A clear machine guard has a sloping top bar that meets an upright post. We need the piece that holds this corner from inside.

Both are 20 mm square profiles with a central slot for M4 nuts. The post's front face and the bar's underside meet at 80.8 degrees; take that edge as datum. Both faces run at least 200 mm from it. Panes and a light curtain lie against the profiles' sides, so nothing may stand out past their 20 mm width.

Someone will grab the bar, which is 306 mm long and held at both ends, with 150 N at its middle. That puts 150 x 306 / 8 = 5.7 N m on this corner. Indoor use, 80 a year.

The corner must carry a moment, so one screw in each leg would let the bar turn. I use two, at 22 and 57 mm from the corner, in legs 65 mm long.

The piece is a strip of 3 mm sheet, 19 mm wide to stay within the profiles, laser-cut and folded once to the 80.8 degrees. The weakest place is the first screw's hole, where 14.5 mm is left: 5,740 N mm / (14.5 x 3² / 6) = 264 MPa. Mild steel would yield at 235 MPa, so it is S355, zinc-plated.

The inner bend radius is 6 mm, twice the thickness, which this grade folds without cracking. The flat part starts about 11 mm from the corner, well before the first screw's head. The holes are 4.5 mm, to take up small errors in the angle.

The part in build123d (millimetres):

```python
"""Post bracket."""

from functools import cache
from math import atan2, cos, degrees, radians, sin
from build123d import *

DECK = 960
SLIM = 20
ROOF, ROOF_Y, KNEE = 1387, 420, (110, 1337)
SILL_TOP = DECK + SLIM
WING_LEAN = degrees(atan2(KNEE[0], KNEE[1] - DECK))
WING_SLOPE = degrees(atan2(ROOF - KNEE[1], ROOF_Y - KNEE[0]))
BRACKET_T, BRACKET_RADIUS, BRACKET_LEG, BRACKET_SCREWS = 3, 6, 65, (22, 57)  # the wings' angle brackets
CLEARANCE = {3: 3.4, 4: 4.5, 5: 5.5, 6: 6.6, 8: 9.0}
UP = (0, 0, 1)
DOWN = (0, 0, -1)
RIGHT = (1, 0, 0)
BACK = (0, 1, 0)
CUT = Mode.SUBTRACT
HANGING = (Align.CENTER, Align.CENTER, Align.MAX)


def at(point, up=UP, along=None):
    """A place whose z points out of the face that a hole enters or a screw bears on."""
    return Plane(origin=point, x_dir=along, z_dir=up).location


def drill(places, d, depth):
    with Locations(*places):
        Cylinder(d / 2, depth, align=HANGING, mode=CUT)


def sweep_along(axis, sketch, ends, mode=Mode.ADD):
    """Extrudes a sketch drawn in (y, z), (x, z) or (x, y) along X, Y or Z."""
    plane, way = {"X": (Plane.YZ.offset(ends[0]), RIGHT), "Y": (Plane.XZ.offset(-ends[0]), BACK), "Z": (Plane.XY.offset(ends[0]), UP)}[axis]
    extrude(plane * sketch, ends[1] - ends[0], dir=way, mode=mode)


def folded(axis, points, t, ends, radius=None):
    """Sheet of thickness t that lies left of the line through the points, bent to an inner radius of t unless one is given."""
    radius = radius or t
    line = [Vector(*p) for p in points]
    ways = [(b - a).normalized() for a, b in zip(line, line[1:])]
    left = [Vector(-w.Y, w.X) for w in ways]
    other = [p + (a + b) * (t / (1 + a.dot(b))) for p, a, b in zip(line, [left[0], *left], [*left, left[-1]])]
    with BuildSketch() as section:
        Polygon(*line, *other[::-1], align=None)
        for k in range(1, len(line) - 1):
            outer, inner = (line[k], other[k]) if ways[k - 1].cross(ways[k]).Z > 0 else (other[k], line[k])
            fillet(section.vertices().sort_by_distance(outer)[0], radius + t)
            fillet(section.vertices().sort_by_distance(inner)[0], radius)
    sweep_along(axis, section.sketch, ends)


def about(half, middle=0):
    return middle - half, middle + half


RISE = Vector(0, sin(radians(WING_LEAN)), cos(radians(WING_LEAN)))
RUN = Vector(0, cos(radians(WING_SLOPE)), sin(radians(WING_SLOPE)))
KNEE_MITRE = (90 - WING_LEAN - WING_SLOPE) / 2
WING_KNEE = Vector(0, *KNEE) + (RUN - RISE).normalized() * (SLIM / 2 / cos(radians(KNEE_MITRE)))
WING_FRONT_LENGTH = (WING_KNEE.Z - SILL_TOP) / RISE.Z
WING_TOP_LENGTH = (ROOF_Y - WING_KNEE.Y) / RUN.Y
WING_FOOT = WING_KNEE - RISE * WING_FRONT_LENGTH
WING_CORNERS = {
    "Foot bracket": (WING_FOOT + Vector(0, SLIM / 2 / RISE.Z, 0), RISE, Vector(BACK)),
    "Knee bracket": (2 * WING_KNEE - Vector(0, *KNEE), RUN, -RISE),
    "Post bracket": (WING_KNEE + RUN * WING_TOP_LENGTH - Vector(0, 0, SLIM / 2 / RUN.Y), Vector(DOWN), -RUN)}


def leg_faces(name):
    _, a, b = WING_CORNERS[name]
    return [at(leg * reach, (0, side * leg.Z, -side * leg.Y)) for leg, side in ((a, 1), (b, -1)) for reach in BRACKET_SCREWS]


def wing_bracket(name):
    """Two screws in each leg take the moment of a push against the wing."""
    a, b = (leg * BRACKET_LEG for leg in WING_CORNERS[name][1:])
    folded("X", [(a.Y, a.Z), (0, 0), (b.Y, b.Z)], BRACKET_T, about(SLIM / 2 - 0.5), BRACKET_RADIUS)
    drill([face * Pos(0, 0, BRACKET_T) for face in leg_faces(name)], CLEARANCE[4], BRACKET_T)


@cache
def make_post_bracket():
    with BuildPart() as bracket:
        wing_bracket("Post bracket")
    return bracket.part


result = make_post_bracket()
```
